A flat arm swings in beside a wooden pallet with a small optical sensor on its back. Loose stretch wrap and splinters hang in its way, and this part has to turn them aside before they reach the sensor.

- Datum: a point on the arm's upper face near its outer end. X points to that end, Y outboard; the arm swings toward −Y.
- M3 threads in the arm at (−6, 12) and (−20, 12).
- The sensor stands 11 mm high, 49 mm further outboard, behind the part in the swing.
- A frame rail begins 28 mm above the arm and 20 mm outboard of the datum. Anything taller must stay inboard of it.
- Loads are light brushing, with one exception. Where the pallet's corner block is missing, the arm runs on until this part's toe meets the edge of the deck. The arm turns about (−72, −22) with 2.8 N m, and the toe then bears at least 41 mm from that axis, measured along the pallet: up to 70 N. Four a year.

Wrap should slide off, not hook on. The working edge is therefore a strip, 6 mm wide and 36 mm long, that leans back at 45° from its toe. It tops out about 35 mm above the arm, three times the sensor's height.

That is taller than the rail's underside, so the upright blade stands on the inboard edge, from Y = 0 to 1.9 mm, 18 mm clear of the rail. Only the flat foot, 26 x 18 mm, reaches outboard, and it stays low.

Foot and blade are one piece of 1.9 mm sheet, laser-cut and bent once. The two 3.4 mm holes lie 12 mm from the bend's outer face, so the screw heads sit on flat metal. Stainless steel needs no coating for wrap and splinters to rub off. Free corners of the blade are rounded to 2 mm.

The toe must also stand the push against the deck. Most of it runs along the sheet. Even if all 70 N bent the blade across its thickness, 10 mm up, the bend would see 70 x 10 / (26 x 1.9² / 6) = 45 N/mm². Stainless steel yields at about 200, so there is a factor of four in hand for the blow as the arm arrives.

The part in build123d (millimetres):

```python
"""Rear guard."""

from build123d import *

FRONT, REAR = -1, 1
ON = (Align.CENTER, Align.CENTER, Align.MIN)
GUARD_T = 1.9
CLEAR = {3: 3.4, 4: 4.5, 5: 5.5, 6: 6.6}  # ISO 273 medium
GUARD_FOOT_L = 26
GUARD_FOOT_W = 18
GUARD_WEB = 10
GUARD_L, GUARD_W, GUARD_ANGLE = 36, 6, 45
GUARD_SCREWS = [(-6, 12), (-20, 12)]  # from the guard's toe


def facing(origin, z_dir, x_dir=None):
    return Plane(origin, x_dir=x_dir, z_dir=z_dir).location


def drill(points, way, d, depth):
    """Plain holes from each point along way."""
    with Locations(*[facing(p, way) for p in points]):
        Cylinder(d / 2, depth, align=ON, mode=Mode.SUBTRACT)


def bent_section(plane, t, r, drop, reach):
    """Sheet bent square at an inner radius of r: the outer corner at the origin, one leg down and one out."""
    with BuildSketch(plane) as section:
        Polygon((0, 0), (0, -drop), (t, -drop), (t, -t), (reach, -t), (reach, 0), align=None)
        fillet(section.vertices().sort_by_distance((t, -t))[0], r)
        fillet(section.vertices().sort_by_distance((0, 0))[0], r + t)
    return section.sketch


def guard_blade(root):
    """From the height root upward: a low web, and a strip that leans back from its toe."""
    with BuildSketch() as blade:
        with Locations((0, root)):
            Rectangle(GUARD_FOOT_L, GUARD_WEB - root, align=(Align.MAX, Align.MIN))
        with Locations(Location((0, GUARD_WEB), 180 - GUARD_ANGLE)):
            Rectangle(GUARD_L, GUARD_W, align=Align.MIN)
        fillet([v for v in blade.vertices() if v.Y > root + 1], 2)
    return blade.sketch


side = REAR

with BuildPart() as guard:
    extrude(bent_section(Plane((0, 0, 0), x_dir=(0, 1, 0), z_dir=(-1, 0, 0)), GUARD_T, GUARD_T, 2.5 * GUARD_T, GUARD_FOOT_W), GUARD_FOOT_L, dir=(-1, 0, 0))
    extrude(Plane.XZ * guard_blade(2 * GUARD_T), GUARD_T, dir=(0, 1, 0))
    drill([(x, y, 0) for x, y in GUARD_SCREWS], (0, 0, 1), CLEAR[3], GUARD_T)
    if side == FRONT:
        mirror(about=Plane.XZ, mode=Mode.REPLACE)

result = guard.part
```
